At the very tip of a model race car's sensor boom, a downward-looking sensor must never strike the foot of a 10° ramp, so a shoe behind it has to touch first and lift the boom, which takes about 0.3 N. Measured forward from the end of the metal strip that carries the sensor's board, the board reaches from -7.5 to 19 mm, its underside is 11.4 mm above the floor, and the sensor hangs 6 mm down within the front 8 mm; M1.6 x 6 screws come up at -1.8 and -5.3 through shoe and 1.6 mm board into the 1 mm strip, and three soldered wire ends stand 0.4 mm out of the board at 2. The car runs indoors, and one shoe is needed a year.

The sensor's underside is 5.4 mm above the floor. A shoe 8.4 mm deep comes down to 3.0 mm, with its sole from 4.5 to 7.5 mm ahead of the strip's end. A 10° ramp that touches the sole's front is 3.0 + 11.5 x tan 10° = 5.0 mm high at the board's tip, so the sensor clears it by 0.4 mm.

The nose rises at 14° and ends at 10.8, just behind the sensor. Its front edge is rounded by 1 mm.

Acetal slides over the ramp. The profile is laser-cut from 6 mm sheet, narrower than the board, and two Ø1.8 holes are drilled for the screws. The foot is 3.4 mm thick there, so the screws just fill the strip's 1 mm of thread.

A groove of 1.3 mm radius across the top makes room for the soldered wire ends.

The model, in build123d:

```python
"""Tip skid. It lies on its side: x runs to the rear from the metal strip's front end, and y up from the board's underside."""

from math import radians, tan
from build123d import *

CLEAR = {1.6: 1.8, 2: 2.2, 2.5: 2.9, 3: 3.2}  # clearance holes
SKID_RISE = 14
TIP_LAP = 7.5
TIP_PAD_X = -2
TIP_SCREWS = [(1.8, 0), (5.3, 0)]  # to the rear of the strip's end
TIP_SKID_W, TIP_SKID_H, TIP_SKID_FOOT, TIP_SKID_NOSE, TIP_SKID_SOLE = 6, 8.4, 3.4, -10.8, (-7.5, -4.5)  # meets a ramp before the tip sensor does


def facing(at, normal):
    """The place of a hole or screw on a face."""
    return Location(Plane(origin=at, z_dir=normal))


def tip_skid_side():
    """The shoe's outline, seen from the side; what lies ahead of the strip's end has a negative x."""
    toe, heel = TIP_SKID_SOLE
    with BuildSketch() as side:
        Polygon((TIP_SKID_NOSE, 0), (TIP_SKID_NOSE, (toe - TIP_SKID_NOSE) * tan(radians(SKID_RISE)) - TIP_SKID_H), (toe, -TIP_SKID_H), (heel, -TIP_SKID_H),
                (-0.5, -TIP_SKID_FOOT), (TIP_LAP, -TIP_SKID_FOOT), (TIP_LAP, 0), align=None)
        fillet(side.vertices().sort_by_distance((TIP_SKID_NOSE, -TIP_SKID_H, 0))[0], 1)
        with Locations((TIP_PAD_X, 0)):  # room for the soldered wire ends
            Circle(1.3, mode=Mode.SUBTRACT)
    return side.sketch


with BuildPart() as part:
    extrude(tip_skid_side(), TIP_SKID_W)
    with Locations(*[facing((x, 0, TIP_SKID_W / 2), (0, 1, 0)) for x, _ in TIP_SCREWS]):
        Hole(CLEAR[1.6] / 2, TIP_SKID_FOOT)

result = part.part
```
